This part passes 216 kN from a jack's extension screw down to its piston, and slides through a 50.1 mm guide bush with a wiper. Depths count from the flat on which the screw's saddle rests. The saddle is 42 mm across, with a 40 mm underside. The screw has a stub form of Tr32x6, 2.5 mm deep on a 27 mm core, and its thread is at full depth from 6.5 mm down. It reaches 108 mm down and ends in a 30 mm washer and a bolt head, 9 mm more. The washer must stop the screw after 60 mm of travel. At 187 mm lies the piston's face, with a sealed spigot, 37.04 mm across, standing 12 mm up into this part. Rain and mud reach the outside. Yearly number: 60,000.

The load and a sliding surface call for 42CrMo4, bought as thick tempered tube, turned and then ground to 50 mm.

The thread ends at 48 mm depth, where the washer meets it after 60 mm of travel. Above it, a recess of 32.8 mm, 12 mm deep, takes the screw's plain neck. That leaves 36 mm of thread, or six turns: 216 kN on 1,236 mm² of flank is 175 MPa.

Below, the chamber is 36.5 mm wide to let the washer pass. It is wider than the thread, so it is bored from the foot, and it takes out 1.1 kg of steel. A 37 mm seat, 14 mm deep, grips the spigot; the wall there carries 243 MPa.

The hardest-worked face is the saddle's seat: 360 mm², or 600 MPa. A 1.5 mm rim surrounds it.

CAD program (CadQuery, mm):

```python
"""Ram. The saddle's seat, inside its rim, is z = 0."""

import math
import cadquery as cq

CLOSED_H = 235
BREAK = 0.5  # chamfer of turned and headed edges
FLOOR_Z = 17
RAM_D, RAM_RIM_BORE, RAM_RIM_H, RAM_CHAMFER = 50, 43, 1.5, 1
RAM_RECESS_D, RAM_RECESS, NUT_L, CHAMBER_D, RAM_SEAT_D, RAM_SEAT_L = 32.8, 12, 36, 36.5, 37, 14
PISTON_H = 20
SCREW_D, PITCH, THREAD_DEPTH, THREAD_TIP, THREAD_ANGLE, CREST_PLAY = 32, 6, 2.5, 2.4, 30, 0.3
THREAD_END = -6.5
SADDLE_H = 11
RAM_L = CLOSED_H - SADDLE_H - PISTON_H - FLOOR_Z
CORE_D = SCREW_D - 2 * THREAD_DEPTH
NUT_D = CORE_D + 2 * CREST_PLAY


def thread_groove(root_r, z, turns):
    """Turns of a trapezoidal groove from height z downward, open inward."""
    high = THREAD_DEPTH + CREST_PLAY
    mouth = THREAD_TIP / 2 + high * math.tan(math.radians(THREAD_ANGLE / 2))
    turn = (
        cq.Workplane("XZ")
        .polyline([(root_r, -THREAD_TIP / 2), (root_r, THREAD_TIP / 2), (root_r - high, mouth), (root_r - high, -mouth)])
        .close()
        .sweep(cq.Wire.makeHelix(PITCH, PITCH, root_r), isFrenet=True)
    )
    return [turn.translate((0, 0, z - (k + 1) * PITCH)) for k in range(turns)]


ram = (
    cq.Workplane("XY")
    .circle(RAM_D / 2)
    .extrude(-RAM_L)
    .faces(">Z")
    .workplane()
    .cboreHole(NUT_D, RAM_RECESS_D, RAM_RECESS)
    .faces("<Z")
    .workplane()
    .cboreHole(CHAMBER_D, RAM_SEAT_D, RAM_SEAT_L, RAM_L - RAM_RECESS - NUT_L)
)
rim = cq.Workplane("XY").circle(RAM_D / 2).circle(RAM_RIM_BORE / 2).extrude(RAM_RIM_H)
ram = ram.union(rim)

ram = ram.faces(">Z").edges(cq.selectors.RadiusNthSelector(-1)).chamfer(RAM_CHAMFER)
ram = ram.faces("<Z").edges("%CIRCLE").chamfer(BREAK)
ram = (
    ram.edges("%CIRCLE")
    .filter(lambda e: abs(e.Center().z) < 0.01 and abs(2 * e.radius() - RAM_RECESS_D) < 0.01)
    .chamfer(BREAK)
)

for turn in thread_groove(SCREW_D / 2 + CREST_PLAY, THREAD_END + PITCH / 2, math.ceil(NUT_L / PITCH) + 2):
    ram = ram.cut(turn)

result = ram
```
